We need the piece that ties the hand plate of a hand exoskeleton to the metal quadrant of its wrist joint. Measured from the wrist axis, the plate's top lies 12.5 mm below, with M3 screws 19.5 and 33 mm ahead, both 17.5 mm to the thumb side and 14 mm to the other. The quadrant is 3 mm thick and fills 0.5 to 3.5 mm on the little-finger side of the centreline. Its straight lower edge runs 8 mm below the axis to 34 mm ahead, and it has two M3 holes: 16.5 mm ahead and 4 mm below, and 16 mm ahead and 7 mm above. The drive's ropes turn the hand upward with up to 5.5 N m. The forearm's lug reaches 6 mm ahead of the axis, and a guard stands 4 mm to the thumb side above the plate. Dry indoor use, 20 a year.

The quadrant's two holes are only 11 mm apart. If they alone took 5.5 N m, each screw would press on its hole with about 500 N, a lot for a plastic part. So the foot is made 4.5 mm thick, which exactly fills the space between plate and quadrant. The ropes turn the hand upward and press the foot against the quadrant's lower edge, so much of the load passes as plain compression.

Two webs hold the quadrant between them in a 3.1 mm gap, so its screws are supported on both sides. The near web is 4 mm and takes two M3 inserts; it ends 0.5 mm short of the guard. The far web is 5 mm, under the screw heads. Both stop 11 mm ahead of the axis, clear of the lug.

The foot is 23 x 40 mm and spreads the load over four screws. Sintered PA12 makes foot and webs in one piece without a tool. The near web also carries a slotted arm.

The model, in FreeCAD:

```python
"""Hand bracket. Two webs on one foot; the quadrant stands between them."""

import math
import FreeCAD as App
import Part
from FreeCAD import Vector

M3_HOLE = 3.4
QUADRANT_Y = 0.5
QUADRANT_T = 3
QUADRANT_SCREWS = [(-16.5, -4), (-16, 7)]
HAND_BRACKET_SCREWS, HAND_FOOT = [(x, y) for y in (-17.5, 14) for x in (-33, -19.5)], 4.5
HAND_WEB, FAR_WEB_T = 4, 5
PLATE_TOP = -12.5


def across(y):
    """A side view's placement at y; its +z points toward the thumb side."""
    return App.Placement(Vector(0, y, 0), App.Rotation(Vector(1, 0, 0), 90))


def outline(points):
    """A face with straight sides; a third number rounds that corner."""
    spots, corners, edges = [Vector(p[0], p[1], 0) for p in points], [], []
    for k, p in enumerate(points):
        a = (spots[k - 1] - spots[k]).normalize()
        b = (spots[(k + 1) % len(spots)] - spots[k]).normalize()
        r, half = p[2] if len(p) > 2 else 0, a.getAngle(b) / 2
        middle = spots[k] + (a + b).normalize() * (r / math.sin(half) - r)
        corners.append((spots[k] + a * (r / math.tan(half)), middle, spots[k] + b * (r / math.tan(half)), r))
    for k, (start, middle, end, r) in enumerate(corners):
        edges.append(Part.LineSegment(corners[k - 1][2], start).toShape())
        if r:
            edges.append(Part.Arc(start, middle, end).toShape())
    return Part.Face(Part.Wire(edges))


def slot(a, b, width):
    a, b = Vector(a[0], a[1], 0), Vector(b[0], b[1], 0)
    along = (b - a).normalize() * (width / 2)
    side = Vector(-along.y, along.x, 0)
    return Part.Face(Part.Wire([
        Part.LineSegment(a - side, b - side).toShape(),
        Part.Arc(b - side, b + along, b + side).toShape(),
        Part.LineSegment(b + side, a + side).toShape(),
        Part.Arc(a + side, a - along, a - side).toShape(),
    ]))


web = outline([(-36, PLATE_TOP), (-14.5, PLATE_TOP), (-11, -4, 3), (-11, 12, 3), (-21, 12, 3), (-23, 1, 2), (-27.5, 1, 1.5), (-28.3, 18, 4), (-37.5, 18, 4.4)]).extrude(Vector(0, 0, HAND_WEB))
web = web.cut(slot((-32, -5), (-33, 12), 1.8).extrude(Vector(0, 0, HAND_WEB)))
for x, y in QUADRANT_SCREWS:
    web = web.cut(Part.makeCylinder(2, HAND_WEB, Vector(x, y, 0)))
web = web.transformed(across(QUADRANT_Y).toMatrix())

far_web = outline([(-31, PLATE_TOP), (-14.5, PLATE_TOP), (-11, -4, 3), (-11, 12, 3), (-20, 12, 3), (-31, PLATE_TOP + HAND_FOOT)]).extrude(Vector(0, 0, -FAR_WEB_T))
for x, y in QUADRANT_SCREWS:
    far_web = far_web.cut(Part.makeCylinder(1.6, FAR_WEB_T, Vector(x, y, -FAR_WEB_T)))
far_web = far_web.transformed(across(QUADRANT_Y + QUADRANT_T + 0.1).toMatrix())

foot = outline([(-37.5, -22, 3), (-14.5, -22, 3), (-14.5, 18, 3), (-37.5, 18, 3)]).extrude(Vector(0, 0, HAND_FOOT))
for x, y in HAND_BRACKET_SCREWS:
    foot = foot.cut(Part.makeCylinder(M3_HOLE / 2, HAND_FOOT, Vector(x, y, 0)))
foot = foot.translated(Vector(0, 0, PLATE_TOP))

result = foot.fuse([web, far_web]).removeSplitter()
Part.show(result)
```
